On a robot vacuum, the suction mouth's frame floats on the floor, and this bar finishes its rear edge. Datum is the rear edge of the mouth's opening and the frame's flat seat behind it; distances run backward and down. The bar clamps a rubber strip with a blade from 0.1 to 1.1 mm back and a foot 0.8 mm thick that ends 2.7 mm back, 139.6 mm long. Four bosses with 1.83 mm pilot holes stand 4.2 mm back, at ±20 and ±60 mm from the middle. Three felt pads, 9.5 × 7 × 1.5 mm, carry the frame on the floor 6.4 mm back, at 0 and ±67.5 mm. When a sill pushes the frame in, the bar comes to rest on a fixed rail level with the seat, with up to 30 N on it. The gap for it is 147.4 mm wide and ends 11.9 mm back. 60,000 a year.

This bar has to clamp evenly and take the robot's weight on a sill, so it is a solid ABS moulding, 146 mm wide and 9.8 mm deep. It is 3.3 mm thick in front, where it backs the rubber blade, and 1.6 mm at the rear.

A recess 140 mm wide and 0.68 mm deep takes the rubber's foot and squeezes it by 0.12 mm. The bar's ends lie hard on the frame, and behind the recess it lies on the four bosses, so tightening the screws cannot crush the rubber further.

The flat upper face runs back under the fixed rail. When a sill presses on the bar itself, the 30 N go straight through it into the rail. When it presses on the frame ahead of the bar, the frame pulls on the bar through the four screws, with up to 30 / 4 = 7.5 N each. A 2.2 × 6.5 mm screw has 3.3 mm of full thread in its boss and, at 10 MPa of shear in the ABS, holds π × 2.2 × 3.3 × 10 = 228 N, so even one could carry it all.

Four 2.5 mm holes are counterbored to 4.4 mm, with 1.4 mm left under each head where it bears on the boss, and 0.72 mm under its front third, which lies over the recess. Three shallow pockets, 0.3 mm deep, locate the pads while their adhesive sets and leave them 1.2 mm proud.

The part in FreeCAD (millimetres):

```python
"""Guard lip. It pinches the squeegee's foot on the mouth frame, and lies on the fixed rail when the frame is pushed in.

y runs backward and z down; the brief's datum edge lies at y = 59.6, the seat at z = 92 and the bar's middle at x = 2.
"""

import math
import FreeCAD as App
import Part
from FreeCAD import Vector

SMALL_CLEAR = 2.5
ROLLER_X = 2
MOUTH = (70, 20.2, 59.6)
MOUTH_FRAME = (73, 17.9, 63)
LIP, LIP_Z, LIP_TOP, LIP_SEAT = (60.7, 70.5), 92, (95.3, 93.6), 93.4
LIP_SCREWS = [(ROLLER_X + x, 63.8) for x in (-60, -20, 20, 60)]
SKIDS = (-67.5, 0, 67.5)
SKID = (9.5, 7)
SKID_R = 1.5
SKID_Y = 66
SKID_SINK = 0.3
SQUEEGEE_FOOT = (62.3, 0.8)


def outline(size, z, r, grow=0):
    """A rectangle, counter-clockwise, with corners of radius r, grown all round."""
    x, y = size[0] / 2 - r, size[1] / 2 - r
    centres = [(x, y), (-x, y), (-x, -y), (x, -y)]
    arcs = [
        Part.makeCircle(r + grow, Vector(cx, cy, z), Vector(0, 0, 1), 90 * i, 90 * (i + 1))
        for i, (cx, cy) in enumerate(centres)
    ]
    edges = []
    for arc, following in zip(arcs, arcs[1:] + arcs[:1]):
        edges.append(arc)
        edges.append(Part.makeLine(arc.valueAt(arc.LastParameter), following.valueAt(following.FirstParameter)))
    return Part.Wire(edges)


def pad(size, z0, z1, r, grow=0, lean=0):
    """The solid over a rounded rectangle, which narrows from z0 toward z1."""
    return Part.makeLoft([outline(size, z0, r, grow), outline(size, z1, r, grow - lean * abs(z1 - z0))], True, True)


def holes(places, z0, z1, d):
    return [Part.makeCylinder(d / 2, z1 - z0, Vector(x, y, z0)) for x, y in places]


LIP_SLOPE = math.degrees(math.atan2(LIP_TOP[0] - LIP_TOP[1], LIP[1] - LIP[0]))
SKID_PLACES = [
    App.Placement(Vector(ROLLER_X + x, LIP[0], LIP_TOP[0]), App.Rotation(Vector(1, 0, 0), -LIP_SLOPE))
    * App.Placement(Vector(0, SKID_Y - LIP[0], -SKID_SINK), App.Rotation())
    for x in SKIDS
]

(y0, y1), high = LIP, SQUEEGEE_FOOT[1]
x0 = ROLLER_X - MOUTH_FRAME[0]
profile = Part.makePolygon([
    Vector(x0, y0, LIP_Z),
    Vector(x0, y1, LIP_Z),
    Vector(x0, y1 - 0.03, LIP_TOP[1]),
    Vector(x0, y0 + 0.05, LIP_TOP[0]),
    Vector(x0, y0, LIP_Z),
])
lip = Part.Face(profile).extrude(Vector(2 * MOUTH_FRAME[0], 0, 0))
lip = lip.cut(Part.makeBox(2 * MOUTH[0], MOUTH_FRAME[2] - MOUTH[2], high - 0.12,
                           Vector(ROLLER_X - MOUTH[0], MOUTH[2], LIP_Z)))
for place in SKID_PLACES:
    lip = lip.cut(pad(SKID, 0, 1, SKID_R, 0.1, -0.2).transformed(place.toMatrix()))
for hole in holes(LIP_SCREWS, LIP_SEAT, 99, 4.4) + holes(LIP_SCREWS, LIP_Z, 99, SMALL_CLEAR):
    lip = lip.cut(hole)

result = lip.removeSplitter()
Part.show(result)
```
